A switch's handle must stay at OFF while the door is open, so a slide under the top wall has to follow the door forward and trap the handle's pivot. From the pivot's axis (x right, y back), the pivot ends in a 38 mm disc with two flats 31 mm apart, parallel to y at OFF; the shut door's inner face is at y −63.5, reached through a slot 16.6 mm wide in the wall's lip; two 8 mm spacers, 2.6 mm high, guide the slide at x 0, y −45 and 47, and a spring anchored at x −39, y −5 pulls it forward by an M4 stud, clinched into a 4 mm hole. The handle must stay free with the latched door up to 2.5 mm open, a hand can put 12 Nm on the pivot, and 2,000 slides a year are needed for indoor use.

A keyhole round the pivot does the locking. Its wide part, 38.6 mm, lets the disc turn. After 14.5 mm of travel the narrow part, 31.8 mm, has closed on the flats, and the handle can move only about 2°, or 4° with the play of the slide on its spacers and of the pivot in the wall. The wide part is 2.5 mm longer than round, so a latched door with play does not lock the handle.

The slide is laser-cut from 2 mm S355 and zinc plated. A forced handle presses one corner of the disc against the keyhole, 11 mm from the axis: 12 / 0.011 = 1,100 N on a 2 mm edge, hence the stronger steel. There are 17 mm of metal on each side of the narrow part.

A 16 mm tongue passes through the wall's lip to the door. The spring pulls on an ear 39 mm off the centre line, which tilts the slide. With guides 92 mm apart, each takes only 39 / 92 = 0.42 of the pull, so friction cannot jam it.

The part in build123d (millimetres):

```python
"""Interlock slide."""

from build123d import *

STRIP = 2
DOOR_GAP = 0.5
DOOR_IN = -DOOR_GAP
SPACER = (8, 4.1, 2.6)
SLIDE_GUIDES, SLIDE_TRAVEL, TONGUE, SLIDE_EAR = (-45, 47), 14.5, 16, (-39, 38)  # from the pivot
SLIDE_W = 66
DOOR_PLAY = 2.5
PIVOT = (-33, 63)
PIVOT_D = 38
PIVOT_FLATS = 31
SUBTRACT = Mode.SUBTRACT


class Outline(BaseSketchObject):
    """A polygon; a third number rounds that corner."""

    def __init__(self, *corners, mode=Mode.ADD):
        face = Polygon(*[c[:2] for c in corners], align=None, mode=Mode.PRIVATE).face()
        for x, y, radius in [c for c in corners if len(c) == 3]:
            face = face.fillet_2d(radius, [face.vertices().sort_by_distance((x, y, 0))[0]])
        super().__init__(face, mode=mode)


def span(x0, x1, y0, y1, mode=Mode.ADD):
    with Locations(((x0 + x1) / 2, (y0 + y1) / 2)):
        Rectangle(abs(x1 - x0), abs(y1 - y0), mode=mode)


def circles(d, *places, mode=SUBTRACT):
    with Locations(*places):
        Circle(d / 2, mode=mode)


tip, tail, side, (ear_x, ear_y) = DOOR_IN - PIVOT[1], SLIDE_GUIDES[1] + SLIDE_TRAVEL + 10, SLIDE_W / 2, SLIDE_EAR
with BuildPart() as slide:
    with BuildSketch():
        Outline((-TONGUE / 2, tip, 2), (TONGUE / 2, tip, 2), (TONGUE / 2, -32, 3), (side, -15, 5), (side, ear_y + 6, 5), (12, tail, 5), (-12, tail, 5),
                (ear_x - 6, ear_y + 4, 3), (ear_x - 6, ear_y - 6, 3), (-side, ear_y - 6, 2), (-side, -15, 5), (-TONGUE / 2, -32, 3))
        with Locations((0, DOOR_PLAY / 2)):
            SlotCenterToCenter(DOOR_PLAY, PIVOT_D + 0.6, rotation=90, mode=SUBTRACT)
        span(-PIVOT_FLATS / 2 - 0.4, PIVOT_FLATS / 2 + 0.4, 0, PIVOT_D / 2 + SLIDE_TRAVEL + 0.5, SUBTRACT)
        with Locations(*[(0, y + SLIDE_TRAVEL / 2) for y in SLIDE_GUIDES]):
            SlotOverall(SLIDE_TRAVEL + SPACER[0] + 0.3, SPACER[0] + 0.3, rotation=90, mode=SUBTRACT)
        circles(4, SLIDE_EAR)
    extrude(amount=STRIP)

result = slide.part
```
